A benchtop vacuum machine carries its steel deck and chamber, about 46 kg, on four corners above an open-fronted bay. This upright holds one left-hand corner.

- It stands on a flat sill and carries a 25.4 mm wide rail; the gap between them is 246.2 mm.
- One M6 screw comes up through the sill and reaches 11 mm past its top. Another comes down through the rail and reaches 12 mm past its underside. Both lie on the post's axis.
- Two 3 mm cover panels meet at the rear post's outer corner, on its left and rear; the front post has only the left one. M3 × 8 countersunk screws hold them 24.6, 124.6 and 224.6 mm above the sill, 12.7 mm from that corner. The panels have no earth wires: these screws earth them through the post and its M6 screws.
- Load: up to about 190 N, since the chamber stands toward the front, or 230 N while the deck is lowered onto two corners.
- Users see it through the open bay. Indoor air, occasional water drips.
- 24 a year; the front and rear posts should be interchangeable.

The load hardly matters: 230 N on a 25.4 mm square bar is 0.4 MPa. The screws set the section. The bar matches the rail's width and puts both the M6 axis and the panel screws on its centre lines, 12.7 mm from the corner.

I saw it from 6061-T6 bar and square the ends to 246.2 mm, because the ends set the deck's height and level. Each end is tapped M6, with 13.5 mm of thread for the 12 mm reach and a 15 mm deep core hole.

Three M3 holes go into each of two neighbouring faces. They are about 7 mm deep, so holes at the same height stop short of each other at the bar's centre. Both posts get both rows. The front one leaves its rear row empty, which costs three holes and saves a second part. Powder coat covers the bar's four sides, since it is in view. All eight tapped holes are plugged and both ends masked for it: powder in the threads could break the panels' earth path, and on the ends it would upset the deck's height and level.

The part in FreeCAD (millimetres):

```python
"""Bay post."""

import FreeCAD as App
import Part
from FreeCAD import Vector

PANEL = 3.04
BAR = 25.4
FOOT_H = 20
BASE_T = 12.7
SILL_T = 12.7
FLOOR = FOOT_H + BASE_T
SILL_TOP = FLOOR + SILL_T
INSET = PANEL + BAR / 2
DECK_Z, DECK_T = 335, 18
DECK_UNDER = DECK_Z - DECK_T
BAY_SCREW_Z = (70, 170, 270)
PITCH = {2: 0.4, 2.5: 0.45, 3: 0.5, 4: 0.7, 5: 0.8, 6: 1, 8: 1.25, 10: 1.5, 12: 1.75}
UP = Vector(0, 0, 1)
DOWN = Vector(0, 0, -1)
LEFT = Vector(-1, 0, 0)
BACK = Vector(0, 1, 0)


def drill(d, places, depth):
    """Cutters for holes at places, each a point and the way its face looks."""
    return [Part.makeCylinder(d / 2, depth, point, -way) for point, way in places]


def tap(m, places, screw):
    """Blind tapped holes for screws of that length: the thread goes 1.5 pitches past the tip, the drill 3."""
    thread = drill(m, places, screw + 1.5 * PITCH[m])
    core = drill(round(m - PITCH[m] + 0.01, 1), places, screw + 3 * PITCH[m])
    return thread + core


def post(top, faces, heights):
    """A length of square bar, tapped M6 at both ends and M3 in the faces named."""
    length = top - SILL_TOP
    bar = Part.makeBox(BAR, BAR, length, Vector(-BAR / 2, -BAR / 2, 0))
    ends = tap(6, [(Vector(0, 0, 0), DOWN), (Vector(0, 0, length), UP)], 12)
    return bar.cut(ends + panel_holes(faces, heights))


def panel_holes(faces, heights):
    return tap(3, [(way * INSET + Vector(0, 0, z - SILL_TOP), way) for way in faces for z in heights], 8.5)


def make_bay_post():
    return post(DECK_UNDER - BAR, (LEFT, BACK), BAY_SCREW_Z)


result = make_bay_post()
Part.show(result)
```
